An operator hangs up a wired pendant switch on the side of a lifter's console, often without looking. Design the holder; 30 a year.

- The pendant is 36 mm wide, 24 mm thick and 52 mm high, and weighs 70 g.
- Its cord leaves downward from the middle through a boot 10 mm thick and 14 mm long. The cord stays connected.
- The console's wall is flat and upright, with two M4 threads one above the other, 20 mm apart. The screws are M4 x 6 with heads 2.2 mm high.
- The pendant must go in and out with one hand, and must not fall out when the machine rolls over a door sill.
- It is touched all day and wiped with alcohol.

One strip of 1.52 mm sheet, 40 mm wide, is enough for 70 g. It is laser cut and bent twice: a back 50 mm high, a shelf, and a front lip 14 mm high that keeps the pendant in on a bump. 5052-H32 takes the 2 mm bends without cracking, and the piece is painted black.

The cord is always attached, so a closed hole in the shelf would be useless. A 12 mm slot runs from the shelf out through the lip. The cord and its 10 mm boot slide in from the front, and the pendant then drops on to the shelf.

The slot's inner end is centred 17 mm from the wall. With the boot there, the pendant's back stands 5 mm off the wall, and 4 mm off it when the boot is pushed back against the slot's end. Sheet and screw head take up 3.7 mm, so an upright pendant still clears the heads by 0.3 mm.

The back's two top corners and the lip's four are rounded to 3 mm in the laser cutting. Left square, in 1.52 mm sheet, they can scratch a hand that feels for the holder. For the same reason every edge is deburred before painting.

CAD program (OpenSCAD, mm):

```openscad
// Pendant holder.

$fn = 96;

G15 = 1.52;
BEND_R = 2;  // inside radius on the brake
CLEAR = 4.5;  // clearance hole for M4
HOLDER_W = 40;
HOLDER_H = 50;
HOLDER_BOLTS = [18, 38];
HOLDER_CORD = -17;
CORD_W = 12;
LIP_H = 14;
CORNER_R = 3;

t = G15;
depth = 32 + t / 2;  // back of the sheet to the front of the lip
eps = 0.01;

// An upright U with rounded lower corners, set in from the outside of the sheet.
module trough(inset, r, top) {
    hull() {
        for (y = [-depth + inset + r, -inset - r])
            translate([y, inset + r]) circle(r);
        translate([-depth + inset, top - 1]) square([depth - 2 * inset, 1]);
    }
}

// The section of the bent sheet: back, base and lip.
module folded() {
    difference() {
        trough(0, BEND_R + t, HOLDER_H);
        trough(t, BEND_R, HOLDER_H + 1);
        translate([-depth - 1, LIP_H]) square([t + 2, HOLDER_H]);
    }
}

// Rounds an upper right corner at the origin, through a sheet that lies behind y = 0.
module corner(r) {
    translate([0, eps, 0]) rotate([90, 0, 0])
        linear_extrude(t + 2 * eps)
            translate([-r, -r]) difference() {
                square(r + eps);
                circle(r);
            }
}

difference() {
    rotate([90, 0, 90]) linear_extrude(HOLDER_W, center = true) folded();

    for (h = HOLDER_BOLTS)
        translate([0, eps, h]) rotate([90, 0, 0])
            cylinder(d = CLEAR, h = t + 2 * eps);

    // the cord's slot, open through the lip
    hull()
        for (y = [HOLDER_CORD, HOLDER_CORD - 20])
            translate([0, y, -1]) cylinder(d = CORD_W, h = 20);

    // the lip's four and the back's two; every edge is deburred before painting
    for (side = [0, 1]) mirror([side, 0, 0]) {
        translate([HOLDER_W / 2, 0, HOLDER_H]) corner(CORNER_R);
        translate([HOLDER_W / 2, -depth + t, LIP_H]) corner(CORNER_R);
        translate([CORD_W / 2, -depth + t, LIP_H]) mirror([1, 0, 0]) corner(CORNER_R);
    }
}
```
